The hose pipe on a pool cleaner swivels as the head wanders, and its ASA foot needs something to run on. Count heights from the top of the fixed ASA ring below, which is flat only between 48.2 and 53.1 mm diameter.

The pipe's foot is flat from 39.4 to 52.6 mm and runs at +3 mm. Suction of 0.3 bar presses it down with about 51 N, and the contact has to seal well enough without a gasket. The bore around the washer is 54 mm. Through the middle goes a fixed 30.6 mm pipe, and the gap round it carries suction, so leave at least 1.5 mm all round. That pipe's two tabs lie just below zero and reach 37.8 mm; the washer must stop them lifting. It drops in by hand, in chlorinated water. Quantity: 30,000 a year.

HDPE slides well on ASA when wet and does not mind chlorine. A flat injection moulding is enough.

The washer is 53.4 mm outside and 34.6 mm inside. That leaves 2 mm round the inner pipe and still covers its tabs by 1.6 mm.

The lower face is wide and flat and rests on the fixed ring. On top, only a raised band from 43.4 to 49.4 mm touches the pipe's foot. Suction acts over the whole circle within the band, 46.4 mm across at the band's middle, as the slack hose pushes on the pipe too: 1,691 mm² × 0.03 MPa = 51 N. The band's 437 mm² carry this at 0.12 MPa: light enough to turn easily, and a narrow band seats better than the whole face. The band lies close to the ring's support, so the washer hardly bends.

The body is 2 mm thick and the band stands 1 mm higher. All the shape is on one side, so one mould half stays flat.

The part in FreeCAD (millimetres):

```python
"""Thrust washer. Its wide face lies on the fixed ring and shuts the tabs in; the hose pipe runs on its narrow one"""

import FreeCAD as App
import Part
from FreeCAD import Vector

WASHER_R, WASHER_BORE_R, WASHER_THICK = 26.7, 17.3, 3

profile = Part.makePolygon([
    Vector(WASHER_BORE_R, 0, 0),
    Vector(WASHER_R, 0, 0),
    Vector(WASHER_R - 0.1, 0, 2),
    Vector(WASHER_R - 1.5, 0, 2),
    Vector(WASHER_R - 2, 0, WASHER_THICK),
    Vector(WASHER_R - 5, 0, WASHER_THICK),
    Vector(WASHER_R - 5.5, 0, 2),
    Vector(WASHER_BORE_R + 0.1, 0, 2),
    Vector(WASHER_BORE_R, 0, 0),
])
washer = Part.Face(profile).revolve(Vector(0, 0, 0), Vector(0, 0, 1), 360)

result = washer
Part.show(result)
```
